A small gearbox drives a walking toy. This half closes it on the right and holds one end of every shaft. Positions are mm behind and above the crankshaft; depths run outward from the seam, in which the motor's axis lies.

- Crankshaft journal 6.2 mm, from 1.2 deep, where its eccentric ends; up to 540 N when a child forces a leg.
- Three 2 mm axles at 14.9, 26.9 and 38.9 behind, all 1.6 below, ending 7.5 deep. Their gears end 1.0, 1.0 and 5.3 deep.
- Motor: 20 mm can, 15 over the flats, 25 long, front face 53.6 behind, axis 1.6 below; 6 mm nose, 10 mm rear boss.
- A pushrod leaves upward beside the seam, to 1.1 deep.
- Three 2.3 x 8 screws come from the left half, heads 12.1 beyond the seam, at (-7.9, -13.1), (49.3, -8.7) and (49.3, 5.5).
- The body shell locates the case from 9.4 deep outward.
- Keep fibre out. Make 100,000 a year.

Gear centres must repeat from piece to piece, so all bearings on this side are moulded into one ABS part. It is a tray 9.3 mm deep with 1.6 mm walls, parted at the motor's axis so that the motor simply lies in it.

The crankshaft's bearing is 10.4 mm long and runs on through a 9.2 mm boss that also locates the case in the body. 540 N on 6.2 x 10.4 mm is about 8 MPa. Its bore has only 0.15 mm of play, so tooth forces can't open the mesh. A 4 mm peg at the far end keeps the case from turning about that boss.

Axle seats stand up to 0.2 mm from the first two gears. The gear at 38.9 mm gets 0.1 mm, because it meshes along its axle and would otherwise back further out of the motor's pinion.

The screw bosses reach 10.5 mm past the seam into the other half and align the two. They are cored from outside, and the two beside the motor are tied into the corners.

Fibre could get in beside the pushrod. The rod is 4.6 mm wide and reaches 1.1 deep, and its swing sweeps 8.7 mm of the wall, so its opening is 11 mm long and 2.2 deep on this side. That still leaves some 6 mm of the length open, so a felt patch of 17 x 10 x 1 mm is glued by its rim over the opening in both halves, with an 11 mm slit on the seam for the rod. It is slipped over the rod's upper end once the case is shut. The patch is a part of its own, which the model still lacks; until it is added, fibre isn't kept out. An opening 4.2 deep would leave the felt loose for 3.1 mm beside the rod, which could drag it in; here it is 1.1 mm. The left half's designer is asked for the same opening, 11 mm long and 2.2 deep.

CAD program (FreeCAD, mm):

```python
"""Gear case right.

x runs to the toy's rear, y to its right and z up, from the floor under the front hips, in the toy's middle plane.
The crankshaft lies at x = 4.9, z = 82.1, and the seam at y = 6.7."""

import math
import FreeCAD as App
import Part
from FreeCAD import Vector


def turned(angle, length=1.0, start=(0, 0)):
    """The place that lies length away from start at that angle."""
    return start[0] + length * math.cos(math.radians(angle)), start[1] + length * math.sin(math.radians(angle))


HIP_Z = 69
HIP_SPAN = 80
ROCKER = 14
FRONT_HIP = (0, HIP_Z)
CRANK_ANGLE = math.degrees(math.acos(2 * ROCKER / HIP_SPAN))  # the way from the front hip to the crankshaft
CRANK = turned(CRANK_ANGLE, ROCKER, FRONT_HIP)
MODULE = 0.5
SMALL_TEETH = 12
WHEEL_TEETH = 36
DRIVE_TEETH = 18
CLUTCH_TEETH = 42
TRAIN_Z, STAGE = 80.5, MODULE * (SMALL_TEETH + WHEEL_TEETH) / 2
THIRD_AXLE = (CRANK[0] + math.sqrt((MODULE * (DRIVE_TEETH + CLUTCH_TEETH) / 2) ** 2 - (CRANK[1] - TRAIN_Z) ** 2), TRAIN_Z)
SECOND_AXLE, CROWN_AXLE = (THIRD_AXLE[0] + STAGE, TRAIN_Z), (THIRD_AXLE[0] + 2 * STAGE, TRAIN_Z)
AXLE_D, AXLE_LONG, AXLE_END, END_PLAY = 2, 20, -5.8, 0.2
JOURNAL_PLAY = 0.15
CROWN_PLAY = 0.1
MOTOR_X = CROWN_AXLE[0] + 14.7
MOTOR_Y = 6.7
MOTOR_LONG = 25
MOTOR_NOSE_D = 6
MOTOR_TAIL_D = 10
CROWN_HUB_Y = 12
HUB_Y = 7.7
STRAP_Y = (5.4, 7.8)
JOURNAL_D = 6.2
CASE_HALF, CASE_LEFT, CASE_R, CASE_HIGH, CASE_END = 16, -5.4, 13.4, 23.4, MOTOR_X + MOTOR_LONG + 1.85
CASE_BOSS_Y, CASE_BOSS_D, CASE_PEG, CASE_PEG_D = 18.5, 9.2, (70, TRAIN_Z), 4
CASE_SCREWS = [(-3, HIP_Z), *((MOTOR_X - 4.3, TRAIN_Z + z) for z in (-7.1, 7.1))]
WALL = 1.6
FIT_DRAFT = 0.55
DRAFT = 0.7
SHUT_OFF = 3
PILOT_D = 1.9
BOSS_D = 5


def oblong(u0, u1, v0, v1, y, radius=0.0):
    """An outline in the side view at y."""
    if not radius:
        return Part.makePolygon([Vector(u, y, v) for u, v in ((u0, v0), (u1, v0), (u1, v1), (u0, v1), (u0, v0))])
    centres = [(u1 - radius, v0 + radius), (u1 - radius, v1 - radius), (u0 + radius, v1 - radius), (u0 + radius, v0 + radius)]
    corners = []
    for centre, start in zip(centres, (270, 0, 90, 180)):
        points = [turned(start + angle, radius, centre) for angle in (0, 45, 90)]
        corners.append([Vector(u, y, v) for u, v in points])
    edges = []
    for i, corner in enumerate(corners):
        edges.append(Part.LineSegment(corners[i - 1][2], corner[0]).toShape())
        edges.append(Part.Arc(*corner).toShape())
    return Part.Wire(edges)


def across(sides, y0, y1, draft, radius=0.0):
    """A side outline drawn from y0 to y1; draft narrows it."""
    u0, u1, v0, v1 = sides
    d = abs(y1 - y0) * math.tan(math.radians(draft))
    end_radius = radius - d if radius else 0.0
    return Part.makeLoft([oblong(u0, u1, v0, v1, y0, radius),
                          oblong(u0 + d, u1 - d, v0 + d, v1 - d, y1, end_radius)], True, True)


def peg(at, d, y0, y1, draft=0.0):
    """A round feature across the body, d wide at y0."""
    start, way, length = Vector(at[0], y0, at[1]), Vector(0, math.copysign(1, y1 - y0), 0), abs(y1 - y0)
    if draft:
        return Part.makeCone(d / 2, d / 2 - length * math.tan(math.radians(draft)), length, start, way)
    return Part.makeCylinder(d / 2, length, start, way)


def spigot(at, d, y0, y1, lead=0.3, draft=0.0):
    """A peg whose end at y1 has a lead-in."""
    way = math.copysign(1, y1 - y0)
    end_d = d - 2 * (abs(y1 - y0) - lead) * math.tan(math.radians(draft))
    return peg(at, d, y0, y1 - way * lead, draft).fuse(peg(at, end_d, y1 - way * lead, y1, 45))


def socket(at, d, y0, y1, lead=0.3, draft=0.0):
    """A bore whose mouth at y0 has a lead-in."""
    way = math.copysign(1, y1 - y0)
    return peg(at, d + 2 * lead, y0, y0 + way * lead, 45).fuse(peg(at, d, y0 + way * lead, y1, draft))


def pilot(at, y0, y1):
    """For a tapping screw that enters at y0."""
    return peg(at, PILOT_D, y0, y1, FIT_DRAFT)


def case_shell(inset):
    """One half of the gear case, from its seam to its floor; with an inset, the room in it."""
    floor = CASE_HALF - inset
    half = CASE_HIGH / 2 - inset
    shell = across((CRANK[0], CASE_END - inset, TRAIN_Z - half, TRAIN_Z + half), MOTOR_Y, floor, DRAFT, 2.4 - inset)
    return shell.fuse([peg(CRANK, 2 * (CASE_R - inset), MOTOR_Y, floor, DRAFT),
                       peg(CASE_SCREWS[0], 11.2 - 2 * inset, MOTOR_Y, floor, DRAFT)]).removeSplitter()


def case_notches():
    """Openings in the rim: for the pushrod and for the motor's end cap."""
    return [across((CRANK[0] - 1.5, CRANK[0] + 9.5, CRANK[1] + 7, CRANK[1] + 16), MOTOR_Y, MOTOR_Y + 2.2, SHUT_OFF),  # a slit felt patch covers it
            Part.makeCylinder((MOTOR_TAIL_D + 0.1) / 2, 4, Vector(CASE_END - 2.5, MOTOR_Y, TRAIN_Z), Vector(1, 0, 0))]


def case_wells():
    """Cored from outside."""
    return [peg(at, 2.6, CASE_HALF, 4, FIT_DRAFT) for at in CASE_SCREWS]


floor, inner_left = CASE_HALF - WALL, CASE_LEFT + WALL
gear_ends = (HUB_Y, HUB_Y, CROWN_HUB_Y + CROWN_PLAY - END_PLAY)

case = case_shell(0).cut(case_shell(WALL))

# motor cradle
case = case.fuse(across((MOTOR_X - 1.5, MOTOR_X - 0.1, TRAIN_Z - 10.6, TRAIN_Z + 10.6), floor, MOTOR_Y, FIT_DRAFT)).removeSplitter()
nose = Part.makeCylinder((MOTOR_NOSE_D + 0.1) / 2, 2, Vector(MOTOR_X - 1.6, MOTOR_Y, TRAIN_Z), Vector(1, 0, 0))
for tool in [nose, *case_notches()]:
    case = case.cut(tool)

# main bearing, and the peg that keeps the case from turning about it
mouth = STRAP_Y[1] + 0.3
for solid in (spigot(CRANK, CASE_BOSS_D, CASE_HALF - 1, CASE_BOSS_Y),
              spigot(CASE_PEG, CASE_PEG_D, CASE_HALF, CASE_HALF + 2.5),
              peg(CRANK, CASE_BOSS_D + 0.4, floor, mouth, DRAFT)):
    case = case.fuse(solid).removeSplitter()
case = case.cut(socket(CRANK, JOURNAL_D + JOURNAL_PLAY, mouth, CASE_BOSS_Y, draft=FIT_DRAFT))

# axle seats
for at, end in zip((THIRD_AXLE, SECOND_AXLE, CROWN_AXLE), gear_ends):
    case = case.fuse(peg(at, 4.4, floor, end + END_PLAY, DRAFT)).removeSplitter()
    case = case.cut(socket(at, AXLE_D + 0.04, end + END_PLAY, AXLE_END + AXLE_LONG + 0.4))

# two bosses are tied into their corners
for x, z in CASE_SCREWS[1:]:
    low, high = sorted((z, TRAIN_Z + math.copysign(CASE_HIGH / 2 - 1, z - TRAIN_Z)))
    case = case.fuse(across((x - BOSS_D / 2, MOTOR_X - 1, low, high), floor, MOTOR_Y, FIT_DRAFT)).removeSplitter()

# screw bosses of the right half stand in rings of the left
for at in CASE_SCREWS:
    case = case.fuse(spigot(at, BOSS_D + 0.2, floor, inner_left, draft=FIT_DRAFT)).removeSplitter()
    case = case.cut(pilot(at, inner_left, 4))
for well in case_wells():
    case = case.cut(well)

result = case.removeSplitter()
Part.show(result)
```
